We need the upright that ties a vehicle's floor plate to the plate above it, one on each side of a wheel arch. Heights count from the ground: the floor plate's top is at 113 mm and the upper plate's underside at 272 mm.

Sideways sizes count from the wheel's vertical steering axis. The turning wheel unit needs a free radius of 139 mm, and the opening in the floor plate has straight sides 147 mm from the axis. The end skin's inner face is 145 mm outward of the axis. A battery's foot begins 139 mm inward of it and slides past there when the battery is changed.

The floor plate and one battery, about 110 kg, hang from the upper plate through the skins and these uprights. Assume that one upright may have to carry all of it. The place is dusty and sometimes wet. We need 120 a year.

The piece works as a hanger and a web between two thick plates, so a flat rectangle is enough: 159 mm high to fill the gap from 113 to 272 mm, and 265 mm long. It starts at the end skin and stops 120 mm inward of the axis, which leaves 19 mm to the battery's foot.

It is laser cut from 3 mm S235, which welds to both plates. With all 110 kg on one cheek the stress is 110 × 9.81 / (265 × 3) = 1.4 MPa. Strength therefore doesn't set the thickness; a sheet that stays flat and takes a fillet weld does.

Set with its inner face 147.5 mm from the axis, it stands wholly on the floor plate and 8.5 mm outside the wheel unit's free radius. There are no holes or bends, so both sides use the same blank. Powder coating keeps off rust.

The model, in FreeCAD:

```python
"""Arch cheek. z counts from the ground. y counts from the vehicle's middle: the wheel's steering axis is at y = -290, and outward is -y.
x = 0 is the middle of the sheet's thickness, not the steering axis."""

import FreeCAD as App
import Part
from FreeCAD import Vector

HALF_L = 438
SKIN = 3
SKIRT_Z = 88
FLOOR_T = 25
WHEEL_PLATE_Z = 272
FLOOR_TOP = SKIRT_Z + FLOOR_T

cheek = Part.makeBox(SKIN, HALF_L - SKIN - 170, WHEEL_PLATE_Z - FLOOR_TOP, Vector(-SKIN / 2, -(HALF_L - SKIN), FLOOR_TOP))

result = cheek
Part.show(result)
```
